- A toothed-belt pulley on a robot's wrist drive; two in each robot, 600 a year.
- Shaft: 8 mm, with a 3 mm key standing 1.2 proud from z = 0.5 to 12.5. Datum z = 0 is the shoulder that the pulley sits against.
- Belt: HTD, 3 mm pitch, 6 wide, running from z = 7 to 13.
- Driving pulley: 24 teeth, flanged on the side away from z = 0. Its motor gives 0.32 Nm rated, 0.96 Nm peak, and 6000 rpm at most.
- The driven shaft needs 0.344 Nm rated and 5000 rpm.
- A cover closes the space at z = 21.5.
- Quick reversals, so low inertia; dry.

Torque sets the lower limit on teeth: 24 × 0.344 / 0.32 = 25.8. Speed sets the upper: 24 × 6000 / 5000 = 28.8. The pulley gets 26, the smallest that works, which also keeps inertia down.

Aluminium 6061-T6 is light and strong enough: peak belt pull is 0.96 × 26/24 / 0.0124 = 84 N. The blank is turned, the grooves are cut, and the keyway is broached. Straight slots with sharp edges at the mouth would wear the belt at the roots of its teeth, so both edges of each groove are rounded to 0.3, as in the HTD 3M profile. The groove's bottom corners have a radius of 0.9, because a full round of 1 would leave too little straight wall for that.

It is 14 long: a 20 mm hub of 5, a flange of 1, and teeth 8 wide, which leave the 6 mm belt 1 mm on each side. There is only one flange, next to the hub. The driving pulley has its flange on the other side, so the pair traps the belt, and the belt can still slide on from the open end.

An M3 set screw through the hub bears on the key. The metal over the keyway is 4.5 thick, or nine turns of thread.

The model, in FreeCAD:

```python
"""Driven pulley."""

import math
import FreeCAD as App
import Part
from FreeCAD import Vector

STOCK = 3
LEAD_IN = 0.5
KEY_PROUD, KEY_ROOM = 1.2, 0.3  # parallel key to DIN 6885: height over the shaft, and room under the keyway's roof

BELT_PITCH = 3
DRIVEN_TEETH = 26

GROOVE_WIDE = 2
GROOVE_DEEP = 1.3
GROOVE_FOOT, GROOVE_LIP = 0.9, 0.3  # radii of a groove's bottom corners, and of the edges at its mouth, which spare the belt

# HTD 3M. From z = 0: keyed hub with a set screw over the key, one flange, teeth. Mates are flanged on opposite sides.
bore = 8
hub_d, hub_long = 20, 5
wide = 8
screw = 3
key = 3

r = DRIVEN_TEETH * BELT_PITCH / math.tau - 0.38
tip, root = round(r, 2), round(r - GROOVE_DEEP, 2)
flange_top = hub_long + 1
long = flange_top + wide


def blank():
    """The chamfered round piece, with its bore."""
    profile = [
        (hub_d / 2 - LEAD_IN, 0),
        (hub_d / 2, LEAD_IN),
        (hub_d / 2, hub_long),
        (tip + 2, hub_long),
        (tip + 2, flange_top),
        (tip, flange_top),
        (tip, long - LEAD_IN),
        (tip - LEAD_IN, long),
        (bore / 2 + LEAD_IN, long),
        (bore / 2, long - LEAD_IN),
        (bore / 2, LEAD_IN),
        (bore / 2 + LEAD_IN, 0),
    ]
    points = [Vector(x, 0, z) for x, z in profile]
    face = Part.Face(Part.makePolygon(points + points[:1]))
    return face.revolve(Vector(0, 0, 0), Vector(0, 0, 1), 360)


def groove():
    """The arcs of its lips rise 0.01 past the tip circle, to cross it cleanly."""
    half = GROOVE_WIDE / 2
    mouth = GROOVE_LIP + math.sqrt((tip - GROOVE_LIP + 0.01) ** 2 - (half + GROOVE_LIP) ** 2)
    clear = half + GROOVE_LIP + 0.1
    outer = root + 2 * GROOVE_WIDE
    c = math.sqrt(0.5)
    flat = half - GROOVE_FOOT

    def line(*ends):
        return Part.LineSegment(*(Vector(u, v, flange_top) for u, v in ends)).toShape()

    def arc(*spots):
        return Part.Arc(*(Vector(u, v, flange_top) for u, v in spots)).toShape()

    def flank(s):
        """One side of the groove, from its bottom outwards."""
        return [
            arc((root, s * flat),
                (root + GROOVE_FOOT * (1 - c), s * (flat + GROOVE_FOOT * c)),
                (root + GROOVE_FOOT, s * half)),
            line((root + GROOVE_FOOT, s * half), (mouth - GROOVE_LIP, s * half)),
            arc((mouth - GROOVE_LIP, s * half),
                (mouth - GROOVE_LIP * (1 - c), s * (half + GROOVE_LIP * (1 - c))),
                (mouth, s * (half + GROOVE_LIP))),
            line((mouth, s * (half + GROOVE_LIP)), (mouth, s * clear)),
            line((mouth, s * clear), (outer, s * clear)),
        ]

    bottom = line((root, -flat), (root, flat))
    top = line((outer, clear), (outer, -clear))
    face = Part.Face(Part.Wire([bottom, *flank(1), top, *flank(-1)[::-1]]))
    return face.extrude(Vector(0, 0, wide + STOCK))


def keyway():
    roof = bore / 2 + KEY_PROUD + KEY_ROOM
    return Part.makeBox(roof, key, long, Vector(0, -key / 2, 0))


def set_screw():
    depth = hub_d / 2 - bore / 2 + 1
    return Part.makeCylinder(screw / 2, depth + STOCK, Vector(hub_d / 2 - depth, 0, hub_long / 2), Vector(1, 0, 0))


cutter = groove()
grooves = [cutter.rotated(Vector(0, 0, 0), Vector(0, 0, 1), 360 * k / DRIVEN_TEETH) for k in range(DRIVEN_TEETH)]

part = blank().cut(grooves).removeSplitter()
part = part.cut(keyway()).removeSplitter()
result = part.cut(set_screw())
Part.show(result)
```
